If a delivery robot loses power, staff open its lid with a key. The key's cam has to push the latch spindle round by 60 degrees, and this lever is what it pushes.

- It sits between the latch servo's horn, 20.5 mm across, and the foot of the spindle, 30 mm across.
- Four M2 screws on a 16 mm circle pass from spindle to horn. They reach 6 mm beyond the spindle's foot and need 3 mm of thread in the horn.
- The cam sweeps across in an upright plane 33 mm from the spindle's axis. It turns about the key's axis, 33 mm below the lever, and meets the lever about 40 degrees before it stands upright.
- Locked, the lever points 22 degrees to one side of the square line to that plane; open, 38 degrees to the other.
- This direction is 77 degrees from the first screw.
- Reckon with 4.1 N m to turn the servo back.
- Damp air; 100 a year.

The cam's plane is 33 mm away, so the place where it crosses the arm's middle line slides from 33 / cos 22° = 36 mm in to 33 mm, then out to 33 / cos 38° = 42 mm. I make the arm straight to 46 mm and round its end beyond that, so the cam never runs off the tip.

The screws settle the thickness: of the 6 mm that they reach past the spindle, 3 must stay in the horn, which leaves 3 for the lever. At 42 mm, 4.1 N m is a push of 98 N. Where the 10 mm wide arm leaves the hub, that bends it with about 2.9 N m, or 58 MPa on 3 x 10 mm. The cam also lifts the arm, and that is worse. Its outer face first touches the arm's side edge, not the middle line, and so about 40 mm out, still leaning 40 degrees, so its push has an upward part of about 80 N, or 110 N with a friction of 0.2. Over the 25 mm from the edge of the spindle's foot, 110 N bends the arm the thin way with about 2.8 N m, or 183 MPa. With the 51 MPa from the sideways push there, one corner sees about 235 MPa.

Annealed 304 yields from about 205 MPa, so the sheet must be ordered cold-worked, with a yield of at least 350 MPa. Stainless 304 will not rust in a latch that is rarely used by hand.

The hub is a 25 mm disc with four 2.2 mm holes, and 3 mm radii ease the corners where the arm begins. The flat outline is laser-cut; the small holes are drilled.

CAD program (CadQuery, mm):

```python
"""Release lever. Under the spindle; the key lock's cam pushes it round and so opens the latch without power."""

import cadquery as cq

horn_pcd = 16
claw_angle = 35
claw_t = 3
spindle_d = 25
lever_l = 46
lever_w = 10
lever_angle = 112

arm = (
    cq.Workplane("XY")
    .transformed(rotate=(0, 0, lever_angle - claw_angle))
    .center(lever_l / 2, 0)
    .slot2D(lever_l + lever_w, lever_w)
    .extrude(claw_t)
)

lever = (
    cq.Workplane("XY")
    .circle(spindle_d / 2)
    .extrude(claw_t)
    .union(arm)
    .edges("|Z")
    .edges(cq.selectors.BoxSelector((-spindle_d, 1, 0), (spindle_d, spindle_d, claw_t)))
    .fillet(3)
    .faces(">Z")
    .workplane(origin=(0, 0, claw_t))
    .polarArray(horn_pcd / 2, 0, 360, 4)
    .hole(2.2)
)

result = lever
```
